Design the tub of a cleaner's dust bin, 20,000 a year. Datum: robot's centre on the floor, y forward.

It slides into a bay 199 wide, end wall y -65.8 (both at z 10; the walls open upward at 0.6 degrees), on rails outside x ±92, to y -100, tops z 12. Its back continues the body: radius 157.5, chamfered from 141 at z 10 to full at 17.3. Above z 18 it also closes the gap in the body's shell, which runs 45 degrees to either side of straight back.

Dirt enters by a 50x20 port centred at z 32; clean air leaves by the lid's spout, x -59 to -25, above z 49. Foams 3.5 thick round both need 1 of squeeze.

At z 64 sit a cap behind y -124 (screwed at ±39, -145) and a sealed lid on 1.5 pins at y -63.9, knuckles x 80 to 88. The bay's end wall is notched for the hinges, x ±78.5 to ±97.2 from z 61.4 up. A 34 wide button at y -136 slides down 4 on a 7 mm spring at y -146. Its barb rises behind the shell's rim when the bin is pushed 1 past its place. The lid's catch, 28 wide, hangs in front of the button, down to z 50.

Hold 0.2 kg, 0.45 litre beside a 120x41 filter box down to z 40. Owners drop it.

Owners will drop it on hard floors, so the tub is polycarbonate, injection moulded with walls of 2.8 and inside corners rounded to 1.2, where dust would lodge and cracks start. The housings of the rail grooves, the screw bosses, the spring's cup, the button's well along its floor and back wall, the roots of the lid's ears, the foams' seats and the lower corners of the spout's and the button's notches are still drawn sharp, and a drop can crack the tub there: they must get a radius of 0.5 before it is made.

About 13,000 mm2 of floor and 51 of height, less the filter's box, leave some 0.54 litre.

The front has seats sunk 1.5 for the two foams, which makes room for them at the right squeeze. Round the inlet I thicken the wall to 3.6, so that 2.1 remains behind the seat. Beside and below the spout the wall is still 2.8, and its seat leaves only 1.3, too thin for a bin that is dropped: before it is made, the 3.6 must run on round the spout, from x -64 to -20 and from the floor up to the step for the lid's seal, so that the mould's core still draws upward. The inlet is 46 x 16, inside the bay's port. A notch lets the lid's spout through.

Grooves along the lower edges run on the rails, and go 1 mm past their ends so that the bin can be pushed that far past its place, which lets the button's barb rise. At the back a separate well keeps dust away from the button, with a cup for its spring. Two ears at the front take the lid's pins, and a step 1.55 deep along the top of the front and sides takes the lid's seal.

The part in build123d (millimetres):

```python
"""Dust bin."""

from functools import cache
from math import cos, radians, sin, tan
from build123d import *

SIDES = (1, -1)  # right, left
DRAFT = 0.6
SLOPE = tan(radians(DRAFT))
PLAY = 0.3  # between moulded pieces that pass each other
CLEAR = {2: 2.2, 2.2: 2.4, 2.5: 2.7, 2.6: 2.9, 2.9: 3.2, 3: 3.2}
BODY_R = 157.5
UNDER_Z = 10
COVER_Z = 12
SKIRT_Z = 18
CHAMFER_R, CHAMFER_Z = 141, 17.3
THROAT_X = 23
BOOT_PORT = (25, 22, 42)
DUCT_Z = (49.3, 65.3)
INTAKE_X = (-59, -25)
SEAL_SEAT = 1.5
BIN_X, BIN_Y, BIN_Z, BIN_TOP_Z, BIN_WALL, BIN_SEAM = 99.2, -66.25, 64, 66, 2.8, 45
RAIL_X, RAIL_END_Y, BIN_OVERTRAVEL = 92, -100, 1  # it can be pushed so far past its place, to let the barb rise
BUTTON_X = 17
BUTTON_Z = (38, 60)
BUTTON_TRAVEL = 4
BIN_SPRING_Y = -146
BIN_SPRING_Z = 17.5
BIN_SPRING_D = 7
BIN_SCREW = (39, -145)
BIN_SCREW_Z, BIN_GATE = 17, (0, -91)
BIN_FILLET = 1.2
GUIDE_X = 19
GUIDE_Y = (-151.5, -147.5)
LID_HINGE = (-63.9, BIN_Z)
KNUCKLE_R = 2
KNUCKLE_X = (80, 88, 96)
LID_END_Y = -124
LID_PIN_D = 1.5
REBATE_Z = 62.45
INLET = (THROAT_X, 23, 39)
INLET_WALL = 3.6


def both(points):
    """Points of the right half and their mirror images."""
    return [(side * p[0], *p[1:]) for side in SIDES for p in points]


def polar(r, angle, centre=(0, 0)):
    return centre[0] + r * cos(radians(angle)), centre[1] + r * sin(radians(angle))


def discs(d, *centres):
    with BuildSketch() as sketch:
        with Locations(*(centres or [(0, 0)])):
            Circle(d / 2)
    return sketch.sketch


def outline(points, r=0):
    """A polygon, counter-clockwise whichever way its points run."""
    turning = sum(a[0] * b[1] - b[0] * a[1] for a, b in zip(points, [*points[1:], points[0]]))
    with BuildSketch() as sketch:
        Polygon(*(points if turning > 0 else points[::-1]), align=None)
        if r:
            fillet(sketch.vertices(), r)
    return sketch.sketch


def rect(x0, x1, y0, y1, r=0):
    return outline([(x0, y0), (x1, y0), (x1, y1), (x0, y1)], r)


def plate(width, length, at=(0, 0), r=0):
    return rect(at[0] - width / 2, at[0] + width / 2, at[1] - length / 2, at[1] + length / 2, r)


def wedge(start, end, r=200):
    return outline([(0, 0), *(polar(r, start + (end - start) * k / 6) for k in range(7))])


def grown(sketch, by):
    with BuildSketch() as bigger:
        offset(sketch.faces()[0], by, kind=Kind.INTERSECTION)
    return bigger.sketch


def flipped(sketch):
    face = sketch.faces()[0].mirror(Plane.YZ)
    return Sketch([face if face.normal_at().Z > 0 else -face])


def pair(sketch):
    return [sketch, flipped(sketch)]


def prisms(sketches, z0, z1, draft=DRAFT, on=Plane.XY):
    """Extrusions that are true to their outline at z0 and lean in toward z1 (out, if the draft is negative)."""
    solids = []
    for face in (f for s in (sketches if isinstance(sketches, list) else [sketches]) for f in s.faces()):
        solid = Solid.extrude(Pos(0, 0, z0) * face, (0, 0, z1 - z0))
        if draft:
            walls = [f for f in solid.faces() if abs(f.normal_at().Z) < 0.01]
            solid = solid.draft(walls, Plane((0, 0, z0), z_dir=(0, 0, z1 - z0)), draft)
        solids.append(on.location * solid)
    return solids


def prism(sketch, z0, z1, draft=DRAFT, on=Plane.XY):
    return prisms(sketch, z0, z1, draft, on)[0]


def turned(profile, at=(0, 0)):
    """A profile of (radius, height) revolved about an upright axis."""
    return Pos(*at) * Solid.revolve(Plane.XZ.location * outline(profile).faces()[0], 360, Axis.Z)


def pad(sketches, z0, z1, draft=DRAFT, on=Plane.XY):
    add(prisms(sketches, z0, z1, draft, on))


def pocket(sketches, z0, z1, draft=DRAFT, on=Plane.XY):
    add(prisms(sketches, z0, z1, draft, on), mode=Mode.SUBTRACT)


def lies_at(edge, z):
    return all(abs((edge @ t).Z - z) < 0.001 for t in (0, 0.5, 1))


def inside_corners(piece, where):
    """The sharp inside edges of a piece, among those that `where` picks."""
    sides, corners = {}, []
    for face in piece.faces():
        for edge in face.edges():
            sides.setdefault(edge, []).append(face)
    for edge, faces in sides.items():
        if len(faces) == 2 and where(edge):
            at = edge @ 0.5
            a, b = (face.normal_at(at) for face in faces)
            if a.dot(b) < 0.9 and faces[0].distance_to(at + (b - a * a.dot(b)).normalized() * 0.05) < 0.01:
                corners.append(edge)
    return corners


def rooted(sketches, floor, top, r):
    """Walls, ribs and bosses that rise from a level floor in a radius."""
    solids = []
    for face in (f for s in sketches for f in s.faces()):
        wall = prism(face, floor, top).fuse(prism(grown(face, r + 0.1), floor - 0.5, floor, 0)).solid()
        solids.append(wall.fillet(r, inside_corners(wall, lambda e: lies_at(e, floor))))
    return solids


def bores(d, centres, z0, z1, on=Plane.XY):
    pocket(discs(d, *centres), z0, z1, 0, on)


ACROSS = Plane.YZ  # sketch in y and z, depth along x
ASTERN = Plane.XZ  # sketch in x and z, depth along -y


def boot_port(more=0.0):
    return rect(-BOOT_PORT[0] - more, BOOT_PORT[0] + more, BOOT_PORT[1] - more, BOOT_PORT[2] + more, 4 + more)


BIN_R = BODY_R - 0.2
BIN_SCREWS = both([BIN_SCREW])
BIN_FACE = Plane(Pos(0, BIN_Y - BIN_Z * SLOPE) * Rot(-DRAFT, 0, 0) * ASTERN.location)


def bin_outline(less=0.0):
    return discs(2 * (BIN_R - less)) & rect(-BIN_X + less, BIN_X - less, -170, BIN_Y - less)


def guides(more=0.0):
    return pair(rect(BUTTON_X - 2, GUIDE_X + more, GUIDE_Y[0] - more, GUIDE_Y[1] + more))


def inlet():
    return rect(-INLET[0], INLET[0], *INLET[1:], 3)


def chamfer_cone(lift):
    rise = (CHAMFER_Z - UNDER_Z) / (BODY_R - CHAMFER_R)
    return turned([(0, UNDER_Z + lift), (CHAMFER_R, UNDER_Z + lift), (170, UNDER_Z + lift + rise * (170 - CHAMFER_R)), (170, 80), (0, 80)])


def button_way():
    """The well of the button and of the lid's catch, outside the dust room."""
    return prism(rect(-BUTTON_X - PLAY, BUTTON_X + PLAY, -165, LID_END_Y - 0.1, BIN_FILLET) + guides(0.2), BIN_Z, UNDER_Z)


def spout_seat():
    return INTAKE_X[0] - 2.5, INTAKE_X[1] + 2.5


def seal_seats():
    """Sunk into the bin's front, where it meets the seals on the bulkhead."""
    return prism(boot_port(4.7) + rect(*spout_seat(), BOOT_PORT[2], BIN_Z + 0.1), 0, -BIN_Y + 5, 0, ASTERN) & prism(plate(200, 200), SEAL_SEAT, -70, 0, BIN_FACE)


def bin_notches():
    """In the rim: for the button at the back, and for the lid's spout at the front."""
    return [button_way() & prism(rect(-30, 30, -170, -130), BUTTON_Z[0] - BUTTON_TRAVEL, BIN_Z, 0),
            prism(rect(INTAKE_X[0] - PLAY, INTAKE_X[1] + PLAY, BIN_Y - 4, BIN_Y + 1), DUCT_Z[0] - PLAY, BIN_Z, -DRAFT)]


def knuckle(low, high):
    """A hinge eye in y and z, with its neck between two levels."""
    return discs(2 * KNUCKLE_R, LID_HINGE) + rect(BIN_Y - 0.9, LID_HINGE[0], low, high)


@cache
def make_dust_bin():
    floor = UNDER_Z + BIN_WALL + 0.1
    with BuildPart() as tub:
        # the back runs on past the sides to meet the shell
        wings = wedge(-55, -BIN_SEAM - 0.3) & (discs(2 * BIN_R) - discs(2 * BIN_R - 5.4))
        add((prism(bin_outline() + pair(wings), BIN_Z, UNDER_Z) & chamfer_cone(0)).cut(*prisms(pair(rect(BIN_X - 0.45, 170, -170, 0)), 0, SKIRT_Z + PLAY, 0)))
        pad(pair(wings & rect(BIN_X + PLAY, 170, -170, 0)), BIN_Z, BIN_TOP_Z, 0)
        skid = outline([(20, -129), (27, -129), (35, -148), (20, -151)])
        add([s & chamfer_cone(-1.8) & prism(rect(-50, 50, -160, -120), UNDER_Z, 20, 0) for s in prisms(pair(skid), 15.5, UNDER_Z)])
        room = prism(bin_outline(BIN_WALL), BIN_Z, UNDER_Z) & chamfer_cone(floor - UNDER_Z)
        well = prism(rect(-GUIDE_X - 2.6, GUIDE_X + 2.6, -165, LID_END_Y + 2.4, 3.6), UNDER_Z, BIN_Z + 1)
        rails = pair(rect(RAIL_X - 2.4, 105, RAIL_END_Y - BIN_OVERTRAVEL - 2.1, -60))
        add(room.cut(well), mode=Mode.SUBTRACT)
        fillet(inside_corners(tub, lambda e: room.distance_to(e @ 0.5) < 0.01), BIN_FILLET)
        add([rail & prism(bin_outline(2), BIN_Z, UNDER_Z) for rail in prisms(rails, UNDER_Z + 1, COVER_Z + 2.2, 0)])
        pocket(pair(rect(RAIL_X - PLAY, 105, RAIL_END_Y - BIN_OVERTRAVEL, -60)), UNDER_Z, COVER_Z + 0.1, 0)
        # well of the release button, with the spring's cup
        add([button_way() & room, *bin_notches()], mode=Mode.SUBTRACT)
        pocket(rect(-25, 25, LID_END_Y - 2.25, LID_END_Y + 5), REBATE_Z - 1.65, BIN_Z, -DRAFT)  # under the cap's ledge
        add([s & chamfer_cone(1) for s in prisms(discs(BIN_SPRING_D + 3.6, (0, BIN_SPRING_Y)), UNDER_Z, BIN_SPRING_Z + 6) + prisms(discs(9, *BIN_SCREWS), BIN_SCREW_Z + 2.3, UNDER_Z, -DRAFT)])
        pocket(discs(BIN_SPRING_D + 0.4, (0, BIN_SPRING_Y)), BIN_SPRING_Z, BIN_SPRING_Z + 7, -DRAFT)
        pocket(discs(5.6, *BIN_SCREWS), UNDER_Z, BIN_SCREW_Z)
        bores(CLEAR[2.6], BIN_SCREWS, BIN_SCREW_Z, BIN_SCREW_Z + 3)
        # front wall: hinge ears and inlet
        for side in SIDES:
            pad(knuckle(BIN_Z - KNUCKLE_R + 0.1, BIN_Z), side * (KNUCKLE_X[1] + PLAY), side * KNUCKLE_X[2], 0, ACROSS)
        face = BIN_Y - INLET_WALL - (BIN_Z - floor) * SLOPE
        add(rooted([rect(-INLET[0] - 8, INLET[0] + 8, face, face + 1.8)], floor, BOOT_PORT[2] + 5, BIN_FILLET))
        pocket(inlet(), -BIN_Y - 1, -BIN_Y + 5, 0, ASTERN)
        add(seal_seats(), mode=Mode.SUBTRACT)
        bores(LID_PIN_D + 0.2, [LID_HINGE], -105, 105, ACROSS)
        pocket(bin_outline(1.1) & rect(-105, 105, LID_END_Y, 0), REBATE_Z, BIN_Z, 0)  # seat of the lid's seal
        # underside: the seam round the well, and the ring round the gate
        seam = rect(-20, 20, -170, -134, 4)
        add(prism((seam - grown(seam, -0.5)) & discs(2 * BIN_R - 5), 0, 20, 0) - chamfer_cone(0.3), mode=Mode.SUBTRACT)
        pocket(discs(5.6, BIN_GATE) - discs(4.4, BIN_GATE), UNDER_Z, UNDER_Z + 0.3, 0)
    return tub.part


result = make_dust_bin()
```
